A short link is wanted between the fork that holds a robot's wrist and the drum that rolls it. A motor lies inside.

From the fork's face, along the axis; angles from the horizontal:
- Fork, at 0: bore Ø105; twelve M5 threads on Ø119 from 15°; a 6 mm dowel at radius 58.5, 30°. Its screws are driven from the drum's end, before the drum is joined.
- Drum, at 72: bore Ø110; ten M5 threads at radius 69, five each at top and bottom, 9° apart; a 6 mm dowel at radius 65, 0°. These are driven from the fork's end.
- Motor: octagonal up to 69, 87 mm over its corners and 80 over its flats, one of them at 0°; then Ø54 to 91.
- Two 6.5 mm cables pass at 0°, 44.5 mm out.
- A cable bracket is held by two M4 screws from the drum's side, 45 mm to either side and 12.5 below the axis.

Crash bending 1.7 kN m, peak torque 395 N m. 200 a year.

The motor and cables need Ø99 inside, and the heads of the fork's screws leave no more than Ø110 outside. The tube is Ø106, so its wall is only 3.5 mm. In C45 a crash gives 1.7 kN m / 28 cm³ = 61 MPa. Aluminium would bear that too, but would bend three times as far, and the tool's position depends on it.

It is turned from thick tube, with a flange and a spigot at each end. The fork's flange is Ø128: the other joint's screw heads, at radius 69, just pass over it. The drum's flange is Ø149 and 16 thick, with those heads sunk in it. Twelve 8.7 mm holes through it let a key reach the fork's screws.

Inside the drum's spigot an 8 mm ring, bored Ø84, carries the bracket's threads. A notch in it lets the two cables by.

The model, in build123d:

```python
"""Neck. X runs along the axis from the fork to the drum, with the fork's face at x = 289; Y is horizontal and Z is up."""

import math
from functools import cache
from typing import NamedTuple
from build123d import *

CAST_PLAY = 0.12  # off a large spigot
LEAD = 0.5  # lead-in chamfer
RING_SHEET = 2.28
THICK_PLATE = 9.53
PITCH = {3: 0.5, 4: 0.7, 5: 0.8, 6: 1, 8: 1.25, 10: 1.5, 12: 1.75}
TAP_DRILL = {3: 2.5, 4: 3.3, 5: 4.2, 6: 5, 8: 6.8, 10: 8.5, 12: 10.2}
CLEARANCE = {3: 3.4, 4: 4.5, 5: 5.5, 6: 6.6, 8: 9, 10: 11, 12: 13.5}
COUNTERBORE = {3: 6.5, 4: 8, 5: 9.5, 6: 11, 8: 15, 10: 18, 12: 20}
CAP_HEAD = {3: (5.5, 2.5), 4: (7, 3), 5: (8.5, 4), 6: (10, 5), 8: (13, 6), 10: (16, 8), 12: (18, 10)}  # ISO 4762: head, key
BUTTON_HEAD = {3: (5.7, 1.65, 2), 4: (7.6, 2.2, 2.5), 5: (9.5, 2.75, 3)}  # ISO 7380: head, height, key
DOWEL_D, DOWEL_LENGTH, DOWEL_SUNK = 6, 16, 10  # ISO 2338
DRILL_POINT = 140


def spot(axis, level, at=(0, 0)):
    return Vector(*at[:"XYZ".index(axis[-1])], level, *at["XYZ".index(axis[-1]):])


def sense(up):
    return -1 if up[0] == "-" else 1


def opposite(up):
    return "+-"[up[0] == "+"] + up[1]


def facing(up, level, at=(0, 0)):
    """The plane on a face that looks toward up."""
    return Plane(spot(up, level, at), x_dir=spot(up, 0, (1, 0)), z_dir=spot(up, sense(up)))


def across(axis, level):
    """The sketch plane across an axis."""
    return {"X": Plane.YZ.offset(level), "Y": Plane.XZ.offset(-level), "Z": Plane.XY.offset(level)}[axis[-1]]


def polar(radius, angle, at=(0, 0)):
    return at[0] + radius * math.cos(math.radians(angle)), at[1] + radius * math.sin(math.radians(angle))


def ring(circle, count, start=0, at=(0, 0)):
    return [polar(circle / 2, start + 360 * k / count, at) for k in range(count)]


def grid(xs, ys):
    return [(x, y) for x in xs for y in ys]


def turned_to(points, angle, at=(0, 0)):
    """Points or circles swung about the origin, and then moved."""
    return [(*polar(p[1], angle + 90, polar(p[0], angle, at)), *p[2:]) for p in points]


def wrap(circles):
    """The face inside the common tangents of circles (x, y, r), anticlockwise; a negative r is a hollow."""
    if len(circles) == 1:
        return Face(Wire.make_circle(circles[0][2], Plane((*circles[0][:2], 0))))
    pairs = list(zip(circles, circles[1:] + circles[:1]))
    normals = [math.degrees(math.atan2(b[1] - a[1], b[0] - a[0]) - math.acos((a[2] - b[2]) / math.dist(a[:2], b[:2]))) for a, b in pairs]
    outline = []
    for (a, b), before, after in zip(pairs, normals[-1:] + normals, normals):
        swing = (after - before) % 360 - 360 * (a[2] < 0)
        outline.append(Edge.make_three_point_arc(*(polar(a[2], before + swing * k, a) for k in (0, 0.5, 1))))
        outline.append(Edge.make_line(polar(a[2], after, a), polar(b[2], after, b)))
    return Face(Wire(outline))


def corners(points, inset=0):
    """The corner circles of a polygon (x, y, corner radius), anticlockwise, with its sides moved in."""
    circles = []
    for before, here, after in zip(points[-1:] + points, points, points[1:] + points[:1]):
        a, b = ((Vector(q[:2]) - Vector(p[:2])).normalized().rotate(Axis.Z, 90) for p, q in ((before, here), (here, after)))
        radius = max(here[2] - inset, 2) if a.cross(b).Z > 0 else -max(here[2] + inset, 2)
        centre = Vector(here[:2]) + (a + b) * ((inset + radius) / (1 + a.dot(b)))
        circles.append((centre.X, centre.Y, radius))
    return circles


def oblong(x0, x1, y0, y1, radius):
    return corners([(x0, y0, radius), (x1, y0, radius), (x1, y1, radius), (x0, y1, radius)])


def prism(axis, circles, start, end):
    return Solid.extrude(across(axis, start) * wrap(circles), spot(axis, end - start))


def broken(section):
    """The corners (diameter, level) of a turned section, with the chamfer that a third number asks for."""
    points = []
    for before, here, after in zip(section[-1:] + section, section, section[1:] + section[:1]):
        at = Vector(here[0] / 2, here[1])
        ends = [at + (Vector(p[0] / 2, p[1]) - at).normalized() * here[2] for p in (before, after)] if len(here) > 2 else [at]
        points += [(2 * p.X, p.Y) for p in ends]
    return points


def revolved(axis, section, at=(0, 0)):
    outline = Wire.make_polygon([spot(axis, level, (at[0] + d / 2, at[1])) for d, level in broken(section)])
    return Solid.revolve(Face(outline), 360, Axis(spot(axis, 0, at), spot(axis, 1)))


def cut(*solids):
    add(list(solids), mode=Mode.SUBTRACT)


def machine(features):
    for feature in features:
        cut(*feature.solids())


class Pocket(NamedTuple):
    name: str
    up: str
    level: float
    floor: float
    outlines: list

    def solids(self):
        return [prism(self.up, outline, self.floor, self.level) for outline in self.outlines]


class Holes(NamedTuple):
    """Holes at points: drilled, reamed, tapped (d is the thread) or flat-bottomed."""
    name: str
    up: str
    level: float
    points: list
    d: float
    depth: float
    kind: str = "drill"
    over: float = 0  # metal that may stand above the level

    def pilot(self):
        """Diameter and full depth of the drilled hole."""
        return {"tap": lambda: (TAP_DRILL[self.d], self.depth + 2 * PITCH[self.d]),
                "ream": lambda: (self.d - 0.2, self.depth + 2)}.get(self.kind, lambda: (self.d, self.depth))()

    def solids(self):
        d, deep = self.pilot()
        point = 0 if self.kind == "flat" else d / 2 / math.tan(math.radians(DRILL_POINT / 2))
        section = [(0, self.over), (self.d, self.over), (self.d, -self.depth), *[(d, -self.depth), (d, -deep)] * (d != self.d), (0, -deep - point)]
        return [facing(self.up, self.level, p).location * revolved("Z", section) for p in self.points]

    def threads(self):
        return [{"male": False, "d": self.d, "pitch": PITCH[self.d], "from": tuple(spot(self.up, self.level, p)),
                 "to": tuple(spot(self.up, self.level - sense(self.up) * self.depth, p))} for p in self.points]


class Screws(NamedTuple):
    """A set of screws whose heads bear at a level, and which pass through grip before their thread starts."""
    name: str
    m: int
    length: float
    up: str
    level: float
    points: list
    grip: float
    standard: str = "ISO4762"

    def below(self, depth):
        return self.level - sense(self.up) * depth

    def moved(self, angle=0, at=(0, 0)):
        return self._replace(points=turned_to(self.points, angle, at))

    def clear(self, over=0):
        return Holes(self.name, self.up, self.level, self.points, CLEARANCE[self.m], self.grip + 0.5, over=over)

    def clear_from_behind(self, depth=None):
        return Holes(self.name, opposite(self.up), self.below(self.grip), self.points, CLEARANCE[self.m], depth or self.grip + 0.5, over=0.5)

    def sunk(self, depth):
        return Holes(self.name + " heads", self.up, self.below(-depth), self.points, COUNTERBORE[self.m], depth, "flat", 0.5)

    def tapped(self, through=0):
        depth = through + 2 * PITCH[self.m] if through else math.ceil(self.length - self.grip + 1.5 * PITCH[self.m])
        return Holes(self.name, self.up, self.below(self.grip), self.points, self.m, depth, "tap")

    def copies(self, *frames):
        screw = make_screw(self.standard, self.m, self.length)
        return [frame * facing(self.up, self.level, p).location * screw for frame in frames for p in self.points]


class Dowels(NamedTuple):
    """Pins that stand in a face which looks toward up."""
    name: str
    up: str
    level: float
    points: list

    def moved(self, angle=0, at=(0, 0)):
        return self._replace(points=turned_to(self.points, angle, at))

    def seat(self):
        return Holes(self.name, self.up, self.level, self.points, DOWEL_D, DOWEL_SUNK, "ream")

    def mate(self, depth=DOWEL_LENGTH - DOWEL_SUNK + 1):
        return Holes(self.name, opposite(self.up), self.level, self.points, DOWEL_D, depth, "ream")

    def places(self, *frames):
        return [frame * facing(self.up, self.level - sense(self.up) * DOWEL_SUNK, p).location for frame in frames for p in self.points]


CLIP_D = 12
CLIP_BAND = 1.5
CLIP_AT = CLIP_D / 2 + CLIP_BAND + 0.2  # its axis above the seat
ROOT_FACE = 289
ROOT_BORE = 105
NECK_RING_BORE = 84
NECK_RING_FACE = 369
BRIDGE_LEG = 392
J6_PASS = 44.5
NECK_D, NECK_BORE, NECK_FLANGE_D, NECK_FLANGE, NECK_END = 106, 99, 128, 297, 345
ROLL_D = 149
ROLL_FACE = 361
ROLL_BORE = 110
NECK_SCREWS = Screws("Neck screw", 5, 20, "+X", NECK_FLANGE + RING_SHEET, ring(119, 12, 15), NECK_FLANGE + RING_SHEET - ROOT_FACE)
ROLL_SCREWS = Screws("Roll drum screw", 5, 20, "-X", NECK_END + 5.5, [polar(69, side + 9 * k) for side in (90, 270) for k in range(-2, 3)],
                     ROLL_FACE - NECK_END - 5.5)
BRIDGE_SCREWS = Screws("Bridge screw", 4, 30, "+X", BRIDGE_LEG, grid((-45, 45), (-CLIP_AT - THICK_PLATE / 2,)), BRIDGE_LEG - NECK_RING_FACE)
NECK_DOWEL, DRUM_DOWEL = Dowels("Neck dowel", "+X", ROOT_FACE, [polar(58.5, 30)]), Dowels("Drum dowel", "-X", ROLL_FACE, [(65, 0)])


class Turned(NamedTuple):
    axis: str
    section: list
    cuts: tuple = ()


NECK = Turned("X", [(NECK_BORE, ROOT_FACE - 4, LEAD), (ROOT_BORE - CAST_PLAY, ROOT_FACE - 4, LEAD), (ROOT_BORE - CAST_PLAY, ROOT_FACE),
                    (NECK_FLANGE_D, ROOT_FACE), (NECK_FLANGE_D, NECK_FLANGE), (NECK_D, NECK_FLANGE),
                    (NECK_D, NECK_END), (ROLL_D, NECK_END), (ROLL_D, ROLL_FACE, LEAD), (ROLL_BORE - CAST_PLAY, ROLL_FACE),
                    (ROLL_BORE - CAST_PLAY, NECK_RING_FACE, LEAD), (NECK_RING_BORE, NECK_RING_FACE, LEAD), (NECK_RING_BORE, ROLL_FACE, LEAD),
                    (NECK_BORE, ROLL_FACE)],
              (Holes("Neck screw", "-X", ROOT_FACE, NECK_SCREWS.points, CLEARANCE[5], NECK_FLANGE - ROOT_FACE + 0.5),
               ROLL_SCREWS.sunk(5.5)._replace(d=9), NECK_DOWEL.mate(NECK_FLANGE - ROOT_FACE + 0.5), DRUM_DOWEL.mate(),
               Holes("Access holes", "+X", ROLL_FACE, NECK_SCREWS.points, 8.7, ROLL_FACE - NECK_END + 0.5), ROLL_SCREWS.clear_from_behind(),
               Pocket("Cable notch", "+X", NECK_RING_FACE, ROLL_FACE - 0.5, [oblong(J6_PASS - 12, J6_PASS + 4.3, -8, 8, 3.5)]),
               BRIDGE_SCREWS.tapped(NECK_RING_FACE - ROLL_FACE)))


@cache
def make_screw(standard, m, length):
    shank = [(0, -length), (m, -length, min(0.12 * m, 0.6)), (m, 0)]
    with BuildPart() as screw:
        if standard == "ISO4762":
            (head, key), height = CAP_HEAD[m], m
            add(revolved("Z", [*shank, (head, 0), (head, height, 0.1 * m), (0, height)]))
        else:
            head, height, key = BUTTON_HEAD[m]
            add(revolved("Z", [*shank, (head, 0), (head, 0.15 * height), (0.91 * head, 0.4 * height), (0.41 * head, height), (0, height)]))
        with BuildSketch(Plane.XY.offset(height)):
            RegularPolygon(key / 2, 6, major_radius=False)
        extrude(amount=-0.55 * height, mode=Mode.SUBTRACT)
    return screw.part


piece = NECK

with BuildPart() as part:
    add(revolved(piece.axis, piece.section))
    machine(piece.cuts)

result = part.part
```
